- A hinge pin for the rim of a light rolling desk model, 120 a year.
- It passes through four rail eyes, 3.2 mm in diameter and 3 mm thick. Their front faces lie at 0, 6.7, 77.0 and 83.7 mm from the datum, the front face of the first rail.
- A spoke with a 3.2 mm eye swings on it, anywhere between the second and third rails, or on two hinges between an outer pair; loose rings fill the rest.
- A 3 mm thick ring with a 3.1 mm bore is fixed on it behind the last rail, from 86.9 to 89.9 mm. Some hinges carry another in front, from −3.0 to 0 mm.
- Worst load: 10 N from the spoke, midway between the inner rails.
- It turns slowly by hand, in dry to damp rooms. Its length must not follow the damp.

The eyes leave room for a 3 mm rod. With 10 N at the middle of the 70.3 mm between the inner rails, the bending is 176 N mm. Over 2.65 mm³ that makes 66 MPa, which is a lot for a softwood dowel. Bamboo is stronger along its fibres, hardly changes length with damp, and comes as cheap 3 mm rod. Steel would carry more, but weighs about ten times as much.

I saw the rod to 94 mm, which covers both ring positions and leaves about half a millimetre standing out at each end. That gives the glue a small shoulder to hold.

Each end is faced and chamfered 0.3 mm. The dowel has to find its way through a long row of loose rings, and a square end would catch on them. There are no grooves or steps: they would weaken it where it bends.

The part in build123d (millimetres):

```python
"""Dowel. A hinge's pin, glued in the outermost front rail and dry in all other eyes.

Z runs forward from its rear end, which lies 90.35 mm behind the front face of the first rail.
"""

from build123d import *

SIDES = 12
SHEET = 3
DOWEL_D = 3
DOWEL_PROUD = 0.5               # past the room for a retaining ring
DOWEL_CHAMFER = 0.3
SIDE_PLAY = 0.4                 # of a spoke along its crank pin; at half of this it cocks and binds
FLANGE_THICK = 0.25             # at each end of a crank pin
GLUE_LINE = 0.05                # under each of these flanges
JOURNAL_LONG = FLANGE_THICK + (SHEET + SIDE_PLAY) / 2  # half a crank pin
THROW_PITCH = SHEET + 2 * (GLUE_LINE + JOURNAL_LONG)  # from one spoke of the wheel to the next, front to back
MIDDLE_Y = (SIDES * THROW_PITCH + SHEET) / 2
DOWEL_Y = -SHEET - DOWEL_PROUD
DOWEL_LONG = 2 * (MIDDLE_Y - DOWEL_Y)

with BuildPart() as dowel:
    with BuildSketch():
        Circle(DOWEL_D / 2)
    extrude(amount=DOWEL_LONG)
    chamfer(dowel.edges().filter_by(GeomType.CIRCLE), DOWEL_CHAMFER)

result = dowel.part
```
